A navigation lidar of 0.8 kg, 106 mm square, needs a level seat in the front corner of a driverless carrier, which is built 40 times a year. Its base must lie 325 mm above the ground with its centre 332 mm from the carrier's centre line, and it has four M5 threads on a 60 mm square. On the outer side is a wall with its inner face at 387 and two 4.5 mm holes at height 311, 28 mm ahead of the lidar's centre and 38 mm behind it, which can be reached only from outside; on the inner side an upright plate from 280 to 285 ends at height 322, and a closed roof plate lies below at 300.

The inner plate ends 3 mm below the lidar's base, so a 3 mm sheet laid across it comes to the right height by itself. I make the seat a simple angle, laser-cut from DC01 and bent once.

The flat leg is 111 × 100. It reaches from the wall to 4 mm past the inner plate, so it is supported at both sides and the lidar can't sag. Eight newtons of weight ask nothing of it.

The other leg hangs 23 mm down the wall and stops 2 mm above the roof plate. Nobody can hold a nut in there, so it carries two M4 weld nuts, and the screws come in from outside. Their holes lie close to the bend and are drilled after bending, which keeps them round and in place.

The part in CadQuery (millimetres):

```python
"""Lidar seat. An angle, screwed to the outer wall; its inner edge lies on the upright inner plate.

The origin is the middle of the lidar's base, 325 above the ground and 332 from the carrier's centre line; +x points to the wall, -y to the front.
"""

import cadquery as cq

BODY_W = 780
SHELL_T = 3
HALF_W = BODY_W / 2
INNER_W = HALF_W - SHELL_T
LIDAR_FOOT = 322
LIDAR_X, LIDAR_Y, LIDAR_W, LIDAR_SCREW = 332, -612, 106, 60
LIDAR_Z, LIDAR_SEAT_Y, LIDAR_SEAT_Z = LIDAR_FOOT + SHELL_T, (-640, -574), 311
SHELF_TOP = 300
MEMBER_X = 280
CLEAR = {3: 3.4, 4: 4.5, 5: 5.5, 6: 6.6, 8: 9, 10: 11, 12: 13.5}
WELD_NUTS = {4: (9, 3.5, 6), 5: (10, 4, 7), 6: (11, 5, 8)}  # DIN 929: across flats, height, hole in the sheet
NUT_HOLE = {size: sizes[2] for size, sizes in WELD_NUTS.items()}

out, half = INNER_W - LIDAR_X, LIDAR_W / 2 - 3
bottom, inner_edge = SHELF_TOP + 2 - LIDAR_Z, MEMBER_X - 4 - LIDAR_X

# the bend has an inner radius of one thickness
seat = (
    cq.Workplane("XZ")
    .moveTo(out, bottom)
    .lineTo(out, -2 * SHELL_T)
    .tangentArcPoint((out - 2 * SHELL_T, 0), relative=False)
    .lineTo(inner_edge, 0)
    .lineTo(inner_edge, -SHELL_T)
    .lineTo(out - 2 * SHELL_T, -SHELL_T)
    .tangentArcPoint((out - SHELL_T, -2 * SHELL_T), relative=False)
    .lineTo(out - SHELL_T, bottom)
    .close()
    .extrude(half, both=True)
)
seat = (
    seat.copyWorkplane(cq.Workplane("XY"))
    .rarray(LIDAR_SCREW, LIDAR_SCREW, 2, 2)
    .hole(CLEAR[5], SHELL_T)
)
seat = (
    seat.copyWorkplane(cq.Workplane("YZ", origin=(out, 0, 0)))
    .pushPoints([(y - LIDAR_Y, LIDAR_SEAT_Z - LIDAR_Z) for y in LIDAR_SEAT_Y])
    .hole(NUT_HOLE[4], SHELL_T)
)

result = seat
```
